- Carries a satellite antenna on the tip of a drone's arm, and closes its housing from below. 4,000 a year.
- Datum: the antenna's centre, on the housing's underside.
- Below: a hollow spigot, about 28 x 25 mm and 2.5 mm high, from 21 mm behind the centre to 7 mm ahead of it. The base is bonded to it, and the antenna's lead comes up through it.
- Above: a cap with a rim 54 mm across at a height of 7 mm. Three 2.2 x 9.5 mm screws hold it from below, at a radius of 26.5 mm and at 60, 180 and 300 degrees. A bead of sealant closes the seam.
- The antenna is a disc 44 mm across, 38 g, bonded with its underside at 8 mm.
- Rain and spray; nothing here may screen the signal.

This is a shallow dish under an antenna, so it must be light, tight and transparent to radio. Unfilled PC-ABS does that, and the dish moulds between two plain halves parted at the rim. The three screw bosses stand across the wall, so they are drafted 0.7 degrees both ways: inside the dish they narrow toward the rim for the upper half, outside they widen toward it for the lower. If they widened all round, each would overhang by 0.05 mm inside the dish and drag on the upper half.

The floor is 2.4 mm thick with an opening that follows the spigot with 0.1 mm of play, just enough for adhesive. The antenna's underside lies 5.6 mm above the floor, so it stands on three feet, 4 mm across at the tip, on a radius of 18 mm: outside the opening and still under the 44 mm disc. 

Three bosses at the rim take the cap's screws. Their heads sink 2.5 mm into the underside, so nothing stands proud. The wall thins to 1.6 mm at the rim.

CAD program (build123d, mm):

```python
"""RTK base."""

import math
from functools import cache
from build123d import *

DRAFT = 0.7  # degrees, on moulded and die-cast walls
SLOPE = math.tan(math.radians(DRAFT))
SMALL_CLEAR = 2.5
UP = (0, 0, 1)
DOWN = (0, 0, -1)
PLATE_Z = -28
NECK = [(-3, -15.5, 5), (22, -15.5, 5), (31, -9, 3), (31, 9, 3), (22, 15.5, 5), (-3, 15.5, 5)]
NECK_TOP = 21
NECK_LEAN = 0.03
MAST_WALL = 1.4
RTK_X = 21
RTK_R = 27
RTK_RIM = 28
RTK_LUGS = (60, 180, 300)


def polar(radius, degrees):
    return radius * math.cos(math.radians(degrees)), radius * math.sin(math.radians(degrees))


def outline(corners, level=0, inset=0, axis="z"):
    """A sketch square to the axis: a polygon of corners (a, b, radius), drawn in by inset."""
    flat = [Vector(c[0], c[1]) for c in corners]
    hand = math.copysign(1, sum(a.cross(b).Z for a, b in zip(flat, flat[1:] + flat[:1])))
    lay = {"z": lambda p: (p.X, p.Y, level), "y": lambda p: (p.X, level, p.Y), "x": lambda p: (level, p.X, p.Y)}[axis]
    bends = []
    for k, corner in enumerate(corners):
        into, out = (flat[k] - flat[k - 1]).normalized(), (flat[(k + 1) % len(flat)] - flat[k]).normalized()
        point = flat[k] + Vector(-into.Y - out.Y, into.X + out.X) * (hand * inset / (1 + into.dot(out)))
        if len(corner) < 3 or not corner[2]:
            bends.append([lay(point)])
            continue
        turn = math.atan2(into.cross(out).Z, into.dot(out))
        radius = max(corner[2] - inset * hand * math.copysign(1, turn), 0.4)
        leg, bulge = radius * math.tan(abs(turn) / 2), radius / math.cos(turn / 2) - radius
        bends.append([lay(point - into * leg), lay(point + (out - into).normalized() * bulge), lay(point + out * leg)])
    edges = []
    for before, bend in zip(bends[-1:] + bends, bends):
        edges.append(Edge.make_line(before[-1], bend[0]))
        if len(bend) > 1:
            edges.append(Edge.make_three_point_arc(*bend))
    return Face(Wire(edges))


def prism(corners, levels, axis="z"):
    """A solid through one outline at several (level, inset)."""
    return Solid.make_loft([outline(corners, level, inset, axis).outer_wire() for level, inset in levels], ruled=True)


def turned(profile, mode=Mode.ADD):
    """Feature: corners (r, z, radius) revolved about z."""
    revolve(outline(profile, axis="y"), Axis.Z, mode=mode)


def cone(d0, d1, length, at, way=UP):
    plane = Plane(at, z_dir=way)
    return Solid.make_cylinder(d0 / 2, length, plane) if d0 == d1 else Solid.make_cone(d0 / 2, d1 / 2, length, plane)


def rods(d, length, places, way=UP, mode=Mode.ADD):
    add([cone(d, d, length, at, way) for at in places], mode=mode)


def holes(d, depth, places, way=DOWN):
    rods(d, depth, places, way, Mode.SUBTRACT)


def pegs(d, length, places, way=UP, mode=Mode.ADD):
    """Feature: drafted round pegs, d across at their tips."""
    add([cone(d + 2 * length * SLOPE, d, length, at, way) for at in places], mode=mode)


def at_z(points, z):
    return [(x, y, z) for x, y in points]


def neck_levels(start, end, inset=0):
    return [(z, inset + (z - PLATE_Z) * NECK_LEAN) for z in (start, end)]


RTK_SCREWS = [polar(RTK_R - 0.5, angle) for angle in RTK_LUGS]


@cache
def make_rtk_base():
    height = RTK_RIM - NECK_TOP
    with BuildPart() as room:  # in here the screw bosses narrow toward the rim, for the upper mould half
        turned([(0, 2.4), (RTK_R - 3.4, 2.4), (RTK_R - 1.6, height), (0, height)])
        pegs(5.6, height, at_z(RTK_SCREWS, 0), mode=Mode.SUBTRACT)
    with BuildPart() as base:
        turned([(0, 0), (RTK_R - 2.5, 0, 2), (RTK_R, height - 2), (RTK_R + 0.05, height), (0, height)])
        pegs(5.6, height - 2.5, at_z(RTK_SCREWS, height), DOWN)  # outside they widen toward it, for the lower half
        add(room.part, mode=Mode.SUBTRACT)
        holes(4.8, 2.5, at_z(RTK_SCREWS, 0), UP)
        holes(SMALL_CLEAR, height, at_z(RTK_SCREWS, height))
        add(Pos(-RTK_X, 0, -NECK_TOP) * prism(NECK, neck_levels(NECK_TOP, NECK_TOP + 3, MAST_WALL)), mode=Mode.SUBTRACT)
        pegs(4, 5.6, [(*polar(18, angle), 2.4) for angle in (0, 110, 250)])  # the antenna's feet
    return base.part


result = make_rtk_base()
```
